Fitters reach into a gantry's hollow leg through an opening in its back wall, and this part closes that opening in service. With the opening's centre as datum, it is an upright slot 360 mm high and 200 mm wide with round ends. Four M6 threads in the wall lie at 120 mm to either side and 170 mm up and down. The wall is flat, painted and 380 mm wide. The part must keep out dust and spatter and stand a knock, but it carries no load and needn't be watertight. It comes off now and then with hand tools. Sixty a year are needed, two for each gantry.

Nothing loads this part, so a flat sheet is enough. At 280 × 420 mm it laps the opening by 40 mm at the sides and 30 mm at top and bottom, and it stays 50 mm inside the wall's edges.

I choose 3 mm DC01. The sheet weighs about 2.8 kg, which one hand can hold while the other turns the screws.

The four holes are 6.6 mm for M6 and leave almost 17 mm of sheet to the edge. Corners are rounded to 20 mm so that they don't catch sleeves. The piece comes off the laser complete, without bends, and is then painted.

CAD program (build123d, mm):

```python
"""Hand hole cover."""

from build123d import *

CUT = Mode.SUBTRACT
CLEAR = {3: 3.4, 4: 4.5, 5: 5.5, 6: 6.6, 8: 9, 10: 11, 12: 13.5, 16: 17.5, 20: 22}  # ISO 273 medium


def grid(us, vs):
    return [(u, v) for u in us for v in vs]


def corners(u, v, about=(0, 0)):
    return grid((about[0] - u, about[0] + u), (about[1] - v, about[1] + v))


HAND_SCREWS = corners(120, 170)
PLATE_T = 3


def pierce(spots, d):
    with Locations(*spots):
        Circle(d / 2, mode=CUT)


with BuildPart() as p:
    with BuildSketch():
        RectangleRounded(280, 420, 20)
        pierce(HAND_SCREWS, CLEAR[6])
    extrude(amount=PLATE_T)

result = p.part
```
